A small condensing unit stands on a shelf at the end of a glovebox, and this part covers its top, front and rear, lets its cooling air through from front to rear, and must slide off away from the box without the refrigerant circuit being opened. From the unit's centre on the shelf, its front and rear faces lie 153.5 out, each with M6 threads 105 to either side and 12 up; the unit is 240 long and 235 high, and a soldered tube of 6 comes down into it 37 toward the box and 115 to the front. An expansion valve begins 158 to the front, the box's wall is 146 away, the tube crosses 282 above the shelf, the unit takes 250 W in room air, fingers must stay out of its fan, which begins 35 to the rear, and 60 are needed a year. Two further parts close the ends: one wall is welded into this cover's end away from the box, the other stays on the unit next to the box.

A tube that stays soldered while the cover leaves asks for a slot, not a hole. It is 14 wide, starts round the tube and runs out through the edge next to the box, so the cover slides away with at least 3 free on each side of the tube. A finger fits through it, but its nearer edge lies 108 to the front, so the fan is 108 + 35 = 143 away; ISO 13857 asks for 120 behind a slot of this width.

The cover is a U, 310 wide, 260 high and 256 long. Its sides lie against the unit's threaded faces, where four screws hold it through holes of 6.6, and it passes the expansion valve with 3 to spare.

Each side has 22 x 18 square holes of 6, too small for a finger. They open 396 x 36 mm² = 143 cm². To carry off the 250 W that the unit draws, with air that warms by 10 K, takes about 21 l/s, or 1.5 m/s through the holes; the heat that it pumps comes on top.

It stands in room air, so painted DC01 of 1.5 will do. The laser cuts slot and holes in the flat, and two bends finish it.

CAD program (build123d, mm):

```python
"""Chiller cage. Upside down, as it is folded: the origin is on the top's outer face, over the unit's centre, with x toward the box, y to the front and z down. With its four screws out it slides off, away from the box; the open slot passes the liquid line."""

from build123d import *

UP = (0, 0, 1)
RIGHT = (1, 0, 0)
BACK = (0, 1, 0)
CUT = Mode.SUBTRACT
STAND_H = 1000
BOX_L = 1800
PANEL_T = 6
PANEL_X = BOX_L / 2  # inner face of an end panel
END_X = PANEL_X + PANEL_T  # its outer face
LOCK_Y = 50
LOCK_Z = 230
LOCK_BORE, LOCK_T = 390, 3
LOCK_R = LOCK_BORE / 2 + LOCK_T
VENT_X = 1065
VENT_PORT, VENT_REACH = 38, 26  # its side port, which is piped to the box
REFILL_X = 1110
BOSS_H = 22
VENT_AT = (LOCK_Y - LOCK_R - BOSS_H - VENT_PORT, LOCK_Z)
REFILL_PORT_Z = 25
REFILL_Y = 60
MINI_Y = -340
MINI_Z = 172
MINI_BORE = 150
MINI_T = 3
MINI_R = MINI_BORE / 2 + MINI_T
MINI_VALVE = (1085, -405, 58)
DROP_AT, DROP_Z = (1162, -230), -380
MINI_REFILL_AT = (-300, 62)
GAUGE_BACK = -10
GAUGE_BEZEL = 13
GAUGE_NECK = 12
GAS_TAPS = [(1010, -330, 738), (1000, -330, 645)]
GAS_FEED_Z, GAS_FEED_IN = 785, 25  # both tubes stand so far into the box, for a hose or a cutting ring
FREEZER_Y, FREEZER_Z = -115, 420
LINER = (270, 484, 150)
CASING, CASING_Z = (350, 612, 206), 462
SHELF_Z = CASING_Z + CASING[1] / 2
SHELF_T = 2
CAGE, CAGE_AT = (256, 310, 260), (-1052, -97)
CAGE_HOLE, CAGE_PITCH, CAGE_HOLES = 6, 10, (22, 18)
CAGE_SCREW_X = 105
CAGE_SCREW_Z = 12
CAGE_SLOT = 14
COLD_VALVE_AT = (-1125, -272)
COLD_VALVE_OUTLET = (27, 0, 20)
EVAPORATOR_RUNS, EVAPORATOR_PITCH, EVAPORATOR_W = 5, 90, 190  # on the liner's back
EVAPORATOR_TURNS = (45, 82, 119)  # round its sides, so far from the panel
SUCTION_Y = 40
SUCTION_Z = 45
THIN = 1.5  # sheet of casings and covers
PURIFIER_AT = (1820, -700, 0)
DECK_D = 600
DECK_T = 3
RUNNER_H = 20
CASTOR_H, FOOT_PLATE_T = 100, 10
BASE_Z = CASTOR_H + FOOT_PLATE_T
DECK_Z = BASE_Z + RUNNER_H + DECK_T
PLATE_T = 4
LID_PLATE_T = 6
VESSEL_Z = DECK_Z + PLATE_T
COLUMN_YS = (125, 475)
COLUMN_H = 460
COLUMN_PORT = 60
VALVES_X = 755
WELD_UNION_L = 44
TRAP_AT = (200, 335)
TRAP_H = 540
TRAP_PORT = 55
TRAP_PLATE, TRAP_PLATE_X, COUPLING_L = (200, 110, 2), 425, 46
TRAP_GAUGE_X = TRAP_PLATE_X + TRAP_PLATE[2] - GAUGE_BEZEL
COUPLING_X = TRAP_GAUGE_X + GAUGE_BACK - GAUGE_NECK
TRAP_REFILL_Z = 940  # where the trap draws clean gas from the link pipe
RISER_LEAN = (26, -18)  # of the tube that leads there, away from the bypass
BLOWER_H = 215
PUMP_AT = (279, 130)
PUMP_PORT_Y = 45
CABINET_X = 1203
MAKE_UP_AT, MAKE_UP_X, MAKE_UP_ZS = (1105, 138), 1183, (725, 485)
MAKE_UP_SOCKET = 2
BLOCK_T = 50
BLOCK_ZS = (-120, 52)
BLOCK_PORT_YS = (-75, -35, 35, 75)  # top and bottom of the first bed, top and bottom of the second
PASSAGE_X = 16
GALLERY_ZS = {"regeneration gas": 32, "working gas": 0, "exhaust": -32, "vacuum": -64, "box gas": -96}
VACUUM_PORT_Y = BLOCK_PORT_YS[1]
KF = {40: (55, 41.2, 40, 36, 70), 25: (40, 26.2, 25, 22, 55)}
KF_WEB = 3.9
VESSEL_STUB_L = 44
BEND_R = {40: 60, 25: 38, 10: 20, 6: 15}
STUB_UP = LID_PLATE_T + VESSEL_STUB_L + KF_WEB / 2
COLUMN_JOINT_Z, TRAP_JOINT_Z = VESSEL_Z + COLUMN_H + STUB_UP, VESSEL_Z + TRAP_H + STUB_UP
SIDE_TAP = 22  # the small tube leaves a vessel's stub this far under its face
DELIVERY_X = 532
DELIVERY_Y = 340
VACUUM_Z, VACUUM_TUBE_XS, VACUUM_TUBE_YS = 442, (690, 770, 1100), (335, 292)
TUBE_TEE_L = 86
TAP_REACH, TAP_SOCKET = 32, 10  # a small valve's middle to its mouths; depth of the tube in them


def at(point, way=UP, across=None):
    """A place whose z axis points along way, and whose x axis along across."""
    if across is None:
        across = BACK if abs(Vector(way).normalized().X) > 0.9 else RIGHT
    way = Vector(way).normalized()
    return Location(Plane(point, Vector(across) - way * way.dot(Vector(across)), way))


def row(count, pitch):
    return [(i - (count - 1) / 2) * pitch for i in range(count)]


def rod(d, length, start=(0, 0, 0), way=UP, mode=Mode.ADD):
    with Locations(at(start, way)):
        Cylinder(d / 2, length, align=(Align.CENTER, Align.CENTER, Align.MIN), mode=mode)


def inset(points, t):
    """The line that runs t to the left of an open line."""
    spots = [Vector(p) for p in points]
    lefts = [Vector(a.Y - b.Y, b.X - a.X).normalized() for a, b in zip(spots, spots[1:])]
    moved = [p + (m + n) * (t / (1 + m.dot(n))) for p, m, n in zip(spots, lefts[:1] + lefts, lefts + lefts[-1:])]
    return [(p.X, p.Y) for p in moved]


def folded(points, t, length, plane=Plane.YZ, inside=None):
    """Sheet that lies to the left of a line through points, bent to an inside radius of t unless another is given."""
    other, inside = inset(points, t), inside or t
    spots = [Vector(p) for p in points]
    radii = [inside + t if (b - a).cross(c - b).Z > 0 else inside for a, b, c in zip(spots, spots[1:], spots[2:])]
    with BuildSketch(plane) as section:
        with BuildLine():
            FilletPolyline(*points, radius=radii)
            FilletPolyline(*other, radius=[2 * inside + t - radius for radius in radii])
            Line(points[0], other[0])
            Line(points[-1], other[-1])
        make_face()
    extrude(section.sketch, length / 2, both=True)


def trough(width, height):
    return [(-width / 2, height), (-width / 2, 0), (width / 2, 0), (width / 2, height)]


def on_box(x, y, z):
    return Vector(x, y, STAND_H + z)


def on_deck(x, y, z):
    return Vector(x, y, z) + Vector(PURIFIER_AT)


def staircase(xs, ys):
    """A purge tube's corners: it runs along x, and steps across at each of the inner xs."""
    return [on_deck(x, y, PURGE_Z) for k, y in enumerate(ys) for x in xs[k:k + 2]]


def serpentine():
    """The evaporator's corners: down from the expansion valve, to and fro on the liner's back, three times round its sides, and up to the compressor."""
    feed, back, return_y = COLD_VALVE + Vector(COLD_VALVE_OUTLET), -PANEL_X - LINER[2] - 3, CAGE_AT[1] + SUCTION_Y
    (front, rear), (low, high) = ([middle + out for out in row(2, size + 6)] for middle, size in zip((FREEZER_Y, STAND_H + FREEZER_Z), LINER))
    runs = [on_box(back, FREEZER_Y + y, FREEZER_Z + z) for k, z in enumerate(row(EVAPORATOR_RUNS, -EVAPORATOR_PITCH)) for y in row(2, EVAPORATOR_W * (-1) ** k)]
    turns = [Vector(-END_X - depth, y, z) for depth in EVAPORATOR_TURNS for y, z in ((rear, low), (front, low), (front, high), (rear, high))]
    crossover = [Vector(x, rear + BEND_R[6], z) for x, z in ((back, runs[-1].Z), (turns[0].X, runs[-1].Z), (turns[0].X, low))]
    return [feed, *[Vector(x, feed.Y, runs[0].Z) for x in (feed.X, back)], *runs[1:-1], *crossover, *turns[1:-1],
            *[Vector(x, return_y, high) for x in (turns[-1].X, feed.X)], Vector(feed.X, return_y, COLD_VALVE.Z + SUCTION_Z)]


INLET_YS, OUTLET_YS = [y - COLUMN_PORT for y in COLUMN_YS], [y + COLUMN_PORT for y in COLUMN_YS]
TRAP_YS = [TRAP_AT[1] + y for y in row(2, 2 * TRAP_PORT)]
VACUUM_Y = PUMP_AT[1] + PUMP_PORT_Y
VACUUM_TAPS = [(on_deck(350, VACUUM_Y, VACUUM_Z), BACK), (on_deck(DELIVERY_X, VACUUM_TUBE_YS[0], VACUUM_Z), RIGHT)]
PURGE_Z, TRAP_TAP_Z = (z - KF_WEB / 2 - SIDE_TAP for z in (COLUMN_JOINT_Z, TRAP_JOINT_Z))
TRAP_VALVE = on_deck(TRAP_PLATE_X - 15, TRAP_YS[0], TRAP_TAP_Z)
TRAP_KNEE = TRAP_VALVE + Vector(*RISER_LEAN, TRAP_REFILL_Z - TRAP_TAP_Z)
LINK_TAP = on_deck(DELIVERY_X, DELIVERY_Y, TRAP_REFILL_Z)
LINK_TAP_WAY = (TRAP_KNEE - LINK_TAP).normalized()
TAP_IN = TAP_REACH - TAP_SOCKET
MINI_TAP = on_box(*MINI_VALVE)
REFILL_PORT = on_box(REFILL_X, LOCK_Y, LOCK_Z + LOCK_R + BOSS_H + REFILL_PORT_Z)
UNION_L = 22
BLOCK_X, STUB_TUBE, IN_UNION = CABINET_X - BLOCK_T, KF[40][3] / 2 + WELD_UNION_L - TAP_SOCKET, UNION_L - TAP_SOCKET
PURGE_XS, PURGE_YS = (VALVES_X + STUB_TUBE, BLOCK_X - IN_UNION), [DECK_D / 2 + y for y in BLOCK_PORT_YS]
COLD_VALVE = on_box(*COLD_VALVE_AT, SHELF_Z + SHELF_T)
BLOCK_VACUUM = (DECK_D / 2 + VACUUM_PORT_Y, PURGE_Z + GALLERY_ZS["vacuum"])
TUBES = {
    "Refill tube": (10, [MINI_TAP - Vector(TAP_IN, 0), on_box(975, *MINI_VALVE[1:]), on_box(1040, -350, -15), *[on_box(x, *MINI_REFILL_AT) for x in (1055, PANEL_X - UNION_L)]]),
    "Chamber tube": (10, [MINI_TAP + Vector(0, TAP_IN), on_box(MINI_VALVE[0], MINI_Y, MINI_VALVE[2]), on_box(MINI_VALVE[0], MINI_Y, MINI_Z - MINI_R)]),
    "Drop tube": (10, [MINI_TAP + Vector(TAP_IN, 0), on_box(DROP_AT[0], *MINI_VALVE[1:]), on_box(*DROP_AT, MINI_VALVE[2]), on_box(*DROP_AT, DROP_Z)]),
    "Balance tube": (10, [REFILL_PORT + Vector(p) for p in ((14, 0), (55, 0), (55, REFILL_Y), (PANEL_X - UNION_L - REFILL_X, REFILL_Y))]),
    "Vent tube": (10, [on_box(x, *VENT_AT) for x in (PANEL_X - UNION_L, VENT_X - VENT_REACH + TAP_SOCKET)]),
    "Upper feed tube": (6, [on_box(PANEL_X - GAS_FEED_IN, GAS_TAPS[0][1], GAS_FEED_Z), on_box(*GAS_TAPS[0][:2], GAS_FEED_Z), on_box(*GAS_TAPS[0]) + Vector(0, 0, 14)]),
    "Lower feed tube": (6, [on_box(PANEL_X - GAS_FEED_IN, *GAS_TAPS[1][1:]), on_box(*GAS_TAPS[1]) - Vector(14, 0)]),
    "Outer purge tube": (10, staircase([PURGE_XS[0], 903, 1108, PURGE_XS[1]], [INLET_YS[0], 140, PURGE_YS[0]])),
    "Inner purge tube": (10, staircase([PURGE_XS[0], 1090, PURGE_XS[1]], [OUTLET_YS[0], PURGE_YS[1]])),
    "Make-up tube": (10, [*[on_deck(BLOCK_X + PASSAGE_X, DECK_D / 2, z) for z in (PURGE_Z + BLOCK_ZS[1] + IN_UNION, MAKE_UP_ZS[0])], *[on_deck(MAKE_UP_X, MAKE_UP_AT[1], z) for z in MAKE_UP_ZS],
                          *[on_deck(*MAKE_UP_AT, z) for z in (MAKE_UP_ZS[1], VESSEL_Z + BLOWER_H + LID_PLATE_T - MAKE_UP_SOCKET + WELD_UNION_L - TAP_SOCKET)]]),
    "Trap tube": (10, [on_deck(TRAP_AT[0] + STUB_TUBE, TRAP_YS[0], TRAP_TAP_Z), TRAP_VALVE - Vector(TAP_IN, 0)]),
    "Gauge tube": (10, [on_deck(x, TRAP_YS[1], TRAP_TAP_Z) for x in (TRAP_AT[0] + STUB_TUBE, COUPLING_X - COUPLING_L + TAP_SOCKET)]),
    "Trap riser": (10, [*[TRAP_VALVE + Vector(0, 0, z) for z in (TAP_IN, 2 * TAP_REACH)], TRAP_KNEE, LINK_TAP + LINK_TAP_WAY * KF[40][2] / 2]),
    "Vacuum tube": (10, [VACUUM_TAPS[1][0] + Vector(KF[25][2] / 2 + TUBE_TEE_L - TAP_SOCKET, 0), *[on_deck(x, VACUUM_TUBE_YS[k > 0], VACUUM_Z) for k, x in enumerate(VACUUM_TUBE_XS)],
                         *[on_deck(x, *BLOCK_VACUUM) for x in (VACUUM_TUBE_XS[-1], PURGE_XS[1])]]),
    "Liquid line": (6, [COLD_VALVE + Vector(p) for p in ((0, 0, 42), (0, 0, 64), (-24, 0, 110), (-33, 0, 170), (-24, 0, 228), (0, 0, 268), (38, 0, 285), (110, 60, 285), (110, 60, 215))]),
    "Charging tube": (6, [COLD_VALVE + Vector(p) for p in ((-9, 0, 36), (-72, 0, 36), (-72, 0, -8))]),
    "Evaporator": (6, serpentine()),
}
CHILLER = on_box(*CAGE_AT, SHELF_Z + SHELF_T)
LIQUID_END, SUCTION_END = (TUBES[name][1][-1] - CHILLER for name in ("Liquid line", "Evaporator"))

with BuildPart() as cage:
    folded(trough(*CAGE[1:]), THIN, CAGE[0])
    with BuildSketch():
        with Locations((CAGE[0] / 2, -LIQUID_END.Y)):
            SlotCenterToCenter(CAGE[0] - 2 * LIQUID_END.X, CAGE_SLOT)
    extrude(amount=THIN, mode=CUT)
    for x in row(2, 2 * CAGE_SCREW_X):
        rod(6.6, CAGE[1], (x, -CAGE[1] / 2, CAGE[2] - CAGE_SCREW_Z), BACK, CUT)
    with Locations(*[(x, 0, 140 + z) for x in row(CAGE_HOLES[0], CAGE_PITCH) for z in row(CAGE_HOLES[1], CAGE_PITCH)]):
        Box(CAGE_HOLE, 2 * CAGE[1], CAGE_HOLE, mode=CUT)

result = cage.part
```
